30,000 knobs a year are needed for setting a mower's cutting height by hand, through 273°. The knob stands in a well open to rain; heights count from the well's floor, at the spindle's axis. The spindle is 11 mm across with three keys 2.4 mm wide that reach a 6.8 mm radius, at 90°, 180° and 270°. It runs from a shoulder at −7.5 mm to +20 mm; these sizes hold at the shoulder, and from there the round and its keys narrow upward by 0.6° on each side. At 0° it has a barb 3 mm wide and 0.5 mm proud, whose catching edge starts at −4.9 mm. A fixed collar round it is 23 mm across outside, 18.9 mm inside and 8 mm high. Scale marks on the floor begin at a 33 mm radius. Misuse may reach 4 N m, with wet or gloved hands.

The user must turn it with wet hands, in the sun, and read the height from above. It is moulded in ASA.

The cap is a hollow cup that starts 1 mm over the floor and ends at 27 mm, with a raised pointer on top. Over its 48 ribs it measures 59.4 mm, which leaves the scale visible. Rings cut across the ribs make a knurl that also grips when the knob is pulled or pushed. Four slides form it.

A central sleeve, 17.4 mm across over its keys, reaches down inside the collar to the spindle's shoulder, so the cup covers the collar like a roof. Its bore has three keyways with 0.08 mm of play; with the fourth place empty, the pointer can only go on one way. At 4 N m each key carries about 4 / (3 × 0.00615) = 217 N.

At the fourth place two slits free a tab with a window, which snaps over the barb. No screw is needed.

CAD program (FreeCAD, mm):

```python
"""Dial. Its origin is the middle of the well's floor."""

import math
import FreeCAD as App
import Part
from FreeCAD import Vector

LEAST_DRAFT = 0.6
WELL_Z = 258
DIAL_R = 29
DIAL_H = 26
DIAL_RIBS = 48
DIAL_RINGS = 6
POINTER = 25


def tan(degrees):
    return math.tan(math.radians(degrees))


def rect(length, width, r=0, x=0, y=0):
    return [(x + a * length / 2, y + b * width / 2, r) for a, b in ((-1, -1), (1, -1), (1, 1), (-1, 1))]


DIAL_SEAT = WELL_Z - 7.5
SPLINE_D, SPLINE_R, SPLINE_W, SPLINE_PLAY, BARB_Z, BARB_W = 11, 6.8, 2.4, 0.08, DIAL_SEAT + 2.6, 3


def turned(shape, angle):
    return shape.rotated(Vector(0, 0, 0), Vector(0, 0, 1), angle)


def section(corners, inset=0.0, z=0.0):
    """A wire at height z: a polygon with round corners, moved inward by inset."""
    p = [Vector(c[0], c[1], z) for c in corners]
    hand = math.copysign(1, sum(a.x * b.y - b.x * a.y for a, b in zip(p, p[1:] + p[:1])))
    edges, ends = [], []
    for k, corner in enumerate(corners):
        a, b = (p[k] - p[k - 1]).normalize(), (p[(k + 1) % len(p)] - p[k]).normalize()
        at = p[k] + Vector(-a.y - b.y, a.x + b.x, 0) * (hand * inset / (1 + a.dot(b)))
        r = max(corner[2] - inset * hand * math.copysign(1, a.cross(b).z), 0.3) if len(corner) > 2 and corner[2] else 0
        half_turn = math.acos(a.dot(b)) / 2
        ends.append((at - a * (r * math.tan(half_turn)),
                     at + (b - a).normalize() * (r * (1 / math.cos(half_turn) - 1)),
                     at + b * (r * math.tan(half_turn))))
    for (start, mid, end), following in zip(ends, ends[1:] + ends[:1]):
        if (end - start).Length:
            edges.append(Part.Arc(start, mid, end).toShape())
        edges.append(Part.LineSegment(end, following[0]).toShape())
    return Part.Wire(edges)


def prism(corners, z0, z1, inset=0.0, draft=1.0):
    """A section extruded from z0 to z1, narrowing by its draft on the way."""
    if not draft:
        return Part.Face(section(corners, inset, z0)).extrude(Vector(0, 0, z1 - z0))
    return Part.makeLoft([section(corners, inset, z0), section(corners, inset + abs(z1 - z0) * tan(draft), z1)], True, True)


def peg(d, z0, z1, draft):
    """A round boss or hole that is d across at z0 and narrows toward z1."""
    high = abs(z1 - z0)
    return Part.makeCone(d / 2, d / 2 - high * tan(draft), high, Vector(0, 0, z0), Vector(0, 0, z1 - z0))


def ring_of(*corners):
    return half_section(*corners).revolve(Vector(0, 0, 0), Vector(0, 0, 1), 360)


def half_section(*corners):
    """A face in the XZ plane, as (r, z) or (r, z, radius), to revolve about Z."""
    return Part.Face(section(corners)).rotated(Vector(0, 0, 0), Vector(1, 0, 0), 90)


def splined(grown, z0, z1):
    """The spindle's end: a round with three keys, so that the dial goes on one way only."""
    key = prism(rect(SPLINE_R + grown, SPLINE_W + 2 * grown, 0, (SPLINE_R + grown) / 2), z0, z1, draft=LEAST_DRAFT)
    # the round's seam lies under a key
    core = turned(peg(SPLINE_D + 2 * grown, z0, z1, LEAST_DRAFT), 90)
    return core.multiFuse([turned(key, turn) for turn in (90, 180, 270)]).removeSplitter()


top, seat, catch, r = 1 + DIAL_H, DIAL_SEAT - WELL_Z, BARB_Z - WELL_Z, SPLINE_D / 2
dial = ring_of((DIAL_R - 2.2, 1), (DIAL_R, 1), (DIAL_R - 0.6, top - 5), (DIAL_R - 2.6, top - 0.6, 2), (0, top), (0, top - 2.4),
               (DIAL_R - 4, top - 2.6), (DIAL_R - 2.7, top - 5.5))
rib = prism([(DIAL_R - 1, -1.85), (DIAL_R + 0.7, -0.35), (DIAL_R + 0.7, 0.35), (DIAL_R - 1, 1.85)], 1, top - 7, draft=0)
dial = dial.multiFuse([turned(rib, k * 360 / DIAL_RIBS) for k in range(DIAL_RIBS)])

# the knurl's rings, and the groove under the cap
pitch = (top - 8) / DIAL_RINGS
rings = [ring_of((DIAL_R + 1, z - 0.7), (DIAL_R + 0.1, z - 0.2), (DIAL_R + 0.1, z + 0.2), (DIAL_R + 1, z + 0.7))
         for z in (1 + k * pitch for k in range(1, DIAL_RINGS))]
rings.append(ring_of((DIAL_R, top - 6.6), (DIAL_R - 1.1, top - 6.3), (DIAL_R - 1.1, top - 5.7), (DIAL_R, top - 5.4)))
# their seams lie between two ribs
dial = dial.cut([turned(ring, 180 / DIAL_RIBS) for ring in rings])

dial = dial.fuse(splined(1.9, top - 1.5, seat))
dial = dial.cut(splined(SPLINE_PLAY, seat, top - 2.4))
for side in (1, -1):  # a tab between two slits, with a window for the spindle's barb
    dial = dial.cut(prism(rect(6, 1.2, 0, r + 0.5, side * 3.7), seat, seat + 12, draft=LEAST_DRAFT))
dial = dial.cut(prism(rect(4, BARB_W + 0.6, 0, r + 0.5), catch, catch + 3.2, draft=0))
dial = dial.fuse(turned(prism(rect(13, 3, 1, 18), top - 1, top + 0.5, draft=0), POINTER))  # the pointer

result = dial.removeSplitter()
Part.show(result)
```
